A small DC motor drives a robot's sweeping brush, and this pinion sits on its knurled 2.3 mm shaft. The shaft ends 9.6 mm from the motor's face; a lid lies 13.8 mm from that face. The pinion meshes with an acetal gear of 20 teeth, module 0.7, 20° pressure angle and no profile shift, 11.06 mm away, whose teeth lie 5.7 to 9.1 mm from the motor's face, and which must turn at 11/20 of the motor's 9,400 rpm. When hair blocks the brush, the shaft delivers 28 N·mm. The gears run in grease; 100,000 pinions are needed a year, and each must sit at the same depth without a gauge.

Eleven teeth give the ratio. The centres are 0.21 mm further apart than standard gears would need, and a profile shift of +0.3 fills that gap. It also thickens the roots, which so few teeth need.

The mating gear is acetal, so this one is nylon. At 28 N·mm the teeth carry 28 / 3.85 = 7.3 N.

The pinion is 4.8 mm long and covers the other gear's face with a little to spare at both ends. Its bore is 2.24 mm for the 2.3 mm shaft and closed at the far end: it is pressed on until the shaft meets the bottom, which sets the depth. Over the 3.7 mm of grip behind the lead-in the shear is 28 / 1.15 / (π × 2.3 × 3.7) = 0.9 MPa, little for a knurl. About 2 mm of material remains between bore and roots. It is injection moulded, with the gate on the closed end.

The model, in build123d:

```python
"""Roller pinion, along z. The motor's face lies at z = -1.8, and the bore opens toward it."""

import math
from build123d import *

def polar(r, angle, about=(0, 0)):
    return (about[0] + r * math.cos(math.radians(angle)), about[1] + r * math.sin(math.radians(angle)))


DRAFT = 0.6
LEAD_IN = 0.4
SHIFT, BACKLASH = 0.3, 0.16  # in modules
STAGES = [(0.5, 34), (0.6, 38), (0.7, 33), (0.8, 29)]  # module and teeth of the robot's gear wheels; this pinion takes the third one's module
MID = (3.9, 7.3)
CASE_FLOOR = -1.8
MOTOR_REACH = 9.6
BIG_MOTOR_SHAFT = 2.3
PINION_Z = (MID[0] - 0.1, CASE_FLOOR + MOTOR_REACH + 0.8)
ROLLER_PINION = 11


def disc(d, at=(0, 0)):
    with BuildSketch() as s:
        with Locations(tuple(at[:2])):
            Circle(d / 2)
    return s.sketch


def discs(d, places):
    return [disc(d, at) for at in places]


def outline(points):
    """A polygon; a third number rounds that corner."""
    with BuildSketch() as s:
        Polygon([p[:2] for p in points], align=None)
        for x, y, r in (p for p in points if len(p) == 3):
            fillet(s.vertices().sort_by_distance((x, y, 0))[0], r)
    return s.sketch


def prism(plans, z0, z1, lean=DRAFT, on=Plane.XY):
    """Sketches extruded from z0 to z1, their sides drafted inward by lean."""
    way, solids = Vector(0, 0, z1 - z0), []
    for face in (f for plan in (plans if isinstance(plans, list) else [plans]) for f in plan.faces()):
        solid = Solid.extrude(Pos(0, 0, z0) * face, way)
        if lean:
            solid = solid.draft([f for f in solid.faces() if abs(f.normal_at().Z) < 0.5], Plane((0, 0, z0), z_dir=way), lean)
        solids.append(on.location * solid)
    return solids


def pad(plans, z0, z1, lean=DRAFT, on=Plane.XY):
    add(prism(plans, z0, z1, lean, on))


def pocket(plans, z0, z1, lean=DRAFT, on=Plane.XY):
    add(prism(plans, z0, z1, lean, on), mode=Mode.SUBTRACT)


def holes(d, places, z0, z1, on=Plane.XY):
    pocket(discs(d, places), z0, z1, 0, on)


def turned(points, at=(0, 0)):
    """A profile of (r, z) revolved about an upright axis."""
    return Pos(*at[:2]) * Rot(0, 0, -90) * Solid.revolve(Plane.XZ.location * outline(points).face(), 360, Axis.Z)


def lead_in(d, places, z, way, size=LEAD_IN):
    """Chamfers the mouths of holes that run from z upward (way 1) or downward (-1)."""
    cut(*[turned([(0, z), (d / 2 + size, z), (d / 2 - 0.1, z + way * (size + 0.1)), (0, z + way * (size + 0.1))], at) for at in places])


def cut(*solids):
    add(list(solids), mode=Mode.SUBTRACT)


def tip_r(module, teeth, shift):
    return module * (teeth / 2 + 1 + shift)


def gear_plan(module, teeth, shift):
    """Involute teeth of 20 degrees, the first along +x."""
    pitch, angle = module * teeth / 2, math.radians(20)
    base, tip, root = pitch * math.cos(angle), tip_r(module, teeth, shift), pitch - module * (1.25 - shift)
    involute = lambda a: math.tan(a) - a
    start = (math.pi / 2 + 2 * shift * math.tan(angle) - BACKLASH / 2) / teeth + involute(angle)
    half = lambda r: math.degrees(start - involute(math.acos(min(base / r, 1))))
    low = max(base, root)
    flank = (low, low + 0.45 * (tip - low), tip)
    step = 360 / teeth
    ends = polar(low, half(low)), polar(low, step - half(low))
    with BuildLine() as tooth:
        ThreePointArc(*[polar(r, -half(r)) for r in flank])
        Line(polar(tip, -half(tip)), polar(tip, half(tip)))
        ThreePointArc(*[polar(r, half(r)) for r in flank[::-1]])
        if low - root > 0.3 * module:
            Polyline(ends[0], polar(root, half(low)), polar(root, step - half(low)), ends[1])
        else:
            ThreePointArc(ends[0], polar(root - 0.05 * module, step / 2), ends[1])
    return Face(Wire([edge.rotate(Axis.Z, k * step) for k in range(teeth) for edge in tooth.edges()]))


module = STAGES[2][0]
teeth = ROLLER_PINION
shaft = BIG_MOTOR_SHAFT

with BuildPart() as p:
    pad(gear_plan(module, teeth, SHIFT), *PINION_Z, 0)
    holes(shaft - 0.06, [(0, 0)], 0, CASE_FLOOR + MOTOR_REACH)
    lead_in(shaft - 0.06, [(0, 0)], PINION_Z[0], 1, 0.3)

result = p.part
```
